Design the pin that joins a lifting actuator to its lugs under a floor scrubber. Datum is one outer face of the actuator's fork. The fork is 18 mm wide, with 8 mm bores and a 6.6 mm throat in the middle; a 6 mm steel lug stands in the throat. At the upper end the lug has an 8.2 mm hole. At the lower end it has a slot 8.2 mm wide, in which the pin travels up and down.

The actuator pulls or pushes with up to 900 N, and the joint turns through a few degrees. Detergent water splashes the lower pin. It must come out for service with hand tools, from one side. You have 8 mm beyond each fork face and 20 mm across for the fitted pin, and 30 mm beyond one face to draw it out. Two per machine: 4,000 a year.

The pin needs a stop at each end and a free fit in 8 mm bores. I make the shank 7.94 mm, with a 12 mm head on one side and a groove for a 7 mm E-clip on the other. The groove starts 18.7 mm under the head, so the fork has 0.7 mm of play. The tail ends 4.5 mm past the fork.

Strength is no problem: 900 N in double shear is 9 MPa, and bending across the throat gives roughly 43 MPa.

Water rules out plain steel, whose plating would wear off in the slot. Stainless 303 cuts freely, and at 4,000 a year turning from bar needs no heading tool. Shank, groove and chamfered tip are cut in one set-up and the pin is parted off; the head's edge is chamfered in a second.

The model, in FreeCAD:

```python
"""Fork pin."""

import FreeCAD as App
import Part
from FreeCAD import Vector

FORK_W = 18
PIN_PLAY = 0.7


def turned(*profile):
    """A round piece from its half section (radius, z)."""
    points = [Vector(r, 0, z) for r, z in profile]
    face = Part.Face(Part.makePolygon(points + points[:1]))
    return face.revolve(Vector(0, 0, 0), Vector(0, 0, 1), 360)


def pin_profile(grip):
    """A headed pin for an E-clip DIN 6799 7; z = 0 lies under its head."""
    r, clip = 3.97, -grip - PIN_PLAY
    return [(r - 0.5, clip - 3.8), (r, clip - 3.3), (r, clip - 0.95), (3.5, clip - 0.95), (3.5, clip), (r, clip), (r, 0), (6, 0), (6, 2), (5.5, 2.5)]


grip = FORK_W

result = turned((0, pin_profile(grip)[0][1]), *pin_profile(grip), (0, 2.5))
Part.show(result)
```
